- A road wheel for a seven-seat electric cart running at up to 19 km/h; it carries 3.2 kN on salted roads.
- Tyre: tubeless 155/70 R12 on a standard 12 x 4.00B rim, with a snap-in valve for an 11.5 mm hole.
- Datum: the tyre's middle plane, outward positive.
- The wheel seats on a flat brake-disc face at +25 mm and centres on a 59.9 mm spigot that ends at +35.
- Four M12 studs on a 100 mm circle end at +54. Their nuts have a flat 26 mm flange and need a socket.
- The brake caliper reaches 118 mm from the axis, as far out as +7.
- A 60 mm bore at the outer face takes a cap.
- 400 a year.

Four hundred a year justifies a permanent mould, so the wheel is gravity die-cast in A356. The rim, seat and bore are then turned, and the holes drilled.

The rim has the standard diameter and width, with bead seats 304 mm across at the flange and a well 17 mm deeper, over which the tyre is levered. Inside, the barrel keeps a radius of about 130 mm, 12 mm clear of the caliper.

On straight seats without a hump, a tubeless tyre may leak or slip off. So both seats have the standard 5° taper, widest at the flange, and a round safety hump 1.3 mm high stands at the inner edge of the outboard seat.

A plain valve hole would run through 20 mm of metal, but a snap-in valve grips only about 4 mm. So the hole lies in the well's outboard slope and stands square to it, 41° from the axle. A 17 mm counterbore from the outer face leaves 3.5 mm of wall for the valve. It runs out into a window, where the valve can be reached. With a well only 14 mm deep and the hole at the middle of its slope, the counterbore would come within about 1 mm of the tapered bead seat. That is why the well is 17 mm deep, with the hole centred 10 mm up the slope from its floor. This leaves about 4.5 mm of metal under the bead seat and 4.2 mm under the well.

The bolted plate is 16 mm thick. That puts the nut seats at +41 and leaves 13 mm of stud in each nut, more than one diameter. Each nut sits in a pocket 28 mm wide at its floor, which opens outward for the socket.

Five spokes, 12 to 17 mm thick, join hub and rim. The windows between them and the slot in each spoke widen toward the outer face, so the mould half that forms them can draw. Paint protects the casting from salt.

The model, in CadQuery:

```python
"""Wheel."""

from math import cos, radians, sin
import cadquery as cq

CLEAR = {3: 3.4, 4: 4.5, 5: 5.5, 6: 6.6, 8: 9, 10: 11, 12: 13}


def outline(corners, grow=0):
    """A wire through corners (u, v) or (u, v, radius), grown or shrunk all round."""
    face = cq.Face.makeFromWires(cq.Wire.makePolygon([cq.Vector(*c[:2]) for c in corners], close=True))
    for u, v, *radius in corners:
        if radius:
            corner = min(face.Vertices(), key=lambda p: (p.Center() - cq.Vector(u, v)).Length)
            face = face.fillet2D(radius[0], [corner])
    wire = face.outerWire()
    return wire.offset2D(grow, "intersection")[0] if grow else wire


def oblong(u0, u1, v0, v1, *radius):
    """The corners of a rectangle."""
    return [(u0, v0, *radius), (u1, v0, *radius), (u1, v1, *radius), (u0, v1, *radius)]


def mirrored(corners):
    """Corners, and their images across the first axis."""
    return corners + [(u, -v, *r) for u, v, *r in reversed(corners) if v]


def circle_of(count, radius, start=0):
    """Points on a bolt circle."""
    turns = [radians(start + 360 * k / count) for k in range(count)]
    return [(radius * cos(a), radius * sin(a)) for a in turns]


def turned(profile):
    """A profile (radius, z), revolved about Z."""
    wire = outline(profile).moved(cq.Plane.named("XZ").location)
    return cq.Workplane("XZ").add(wire).toPending().revolve(360, (0, 0, 0), (0, 1, 0))


STUDS = circle_of(4, 50, 45)  # PCD 4 x 100, M12
BEAD_R, FLANGE_R, RIM_HALF = 152, 166, 51  # rim 12 x 4.00B
WHEEL_SEAT, NUT_SEAT, WHEEL_FACE = 25, 41, 53  # from the wheel's middle plane
SPIGOT_D, SPOKES = 60, 5
RIM_OUTSIDE = [(FLANGE_R, -62), (FLANGE_R, -RIM_HALF - 3), (FLANGE_R - 4, -RIM_HALF), (BEAD_R, -RIM_HALF, 3),
               (149.6, -24), (135, -4, 3), (135, 15.4, 3),  # inboard seat, tapered by 5 degrees, and well
               (BEAD_R, 30, 2), (150.4, 33), (BEAD_R, RIM_HALF, 3),  # safety hump and outboard seat
               (FLANGE_R - 4, RIM_HALF), (FLANGE_R, RIM_HALF + 3), (FLANGE_R, 62)]
WHEEL_FRONT = [(158, 62), (155, 57), (147, 57, 3), (144, 44, 4), (128, 46, 30), (76, WHEEL_FACE, 60)]
WHEEL_BACK = [(69, WHEEL_SEAT), (80, 36), (125, 34), (129, 30), (131, -6), (145, -26), (147, -56), (158, -62)]
WHEEL_WINDOW = mirrored([(68, 0, 22), (116, 44, 5), (128, 0, 110)])
SPOKE_SLOT = oblong(92, 123, -4, 4, 3.5)


def cut_openings(wheel):
    """Five windows, five slots in the spokes and the nuts' pockets, which all flare toward the face."""
    pocket = cq.Solid.makeCone(14, 16, 20)
    for x, y in STUDS:
        wheel = wheel.cut(cq.Workplane(obj=pocket.moved(cq.Location((x, y, NUT_SEAT)))))
    for corners, turn, flare in ((WHEEL_WINDOW, 0, 6), (SPOKE_SLOT, 180 / SPOKES, 4)):
        back = outline(corners).moved(cq.Location((0, 0, 28)))
        front = outline(corners, flare).moved(cq.Location((0, 0, 60)))
        opening = cq.Workplane(obj=cq.Solid.makeLoft([back, front]))
        for k in range(SPOKES):
            wheel = wheel.cut(opening.rotate((0, 0, 0), (0, 0, 1), turn + 360 * k / SPOKES))
    return wheel


def make_wheel():
    r = SPIGOT_D / 2
    wheel = turned([(r, WHEEL_SEAT + 1), (r + 1, WHEEL_SEAT), *WHEEL_BACK, *RIM_OUTSIDE, *WHEEL_FRONT, (r, WHEEL_FACE)])
    wheel = cut_openings(wheel)
    wheel = wheel.cut(cq.Workplane("XY").pushPoints(STUDS).circle(CLEAR[12] / 2).extrude(70, both=True))
    wheel = wheel.cut(cq.Workplane(VALVE).circle(11.5 / 2).extrude(14, both=True))
    # leaves 3.5 mm of wall for the valve
    return wheel.cut(cq.Workplane(VALVE).workplane(offset=3.5).circle(17 / 2).extrude(30))


# on the well's outboard slope and square to it
VALVE = cq.Plane(origin=(142.6, 0, 21.9), xDir=(14, 0, 12), normal=(-12, 0, 14))

result = make_wheel()
```
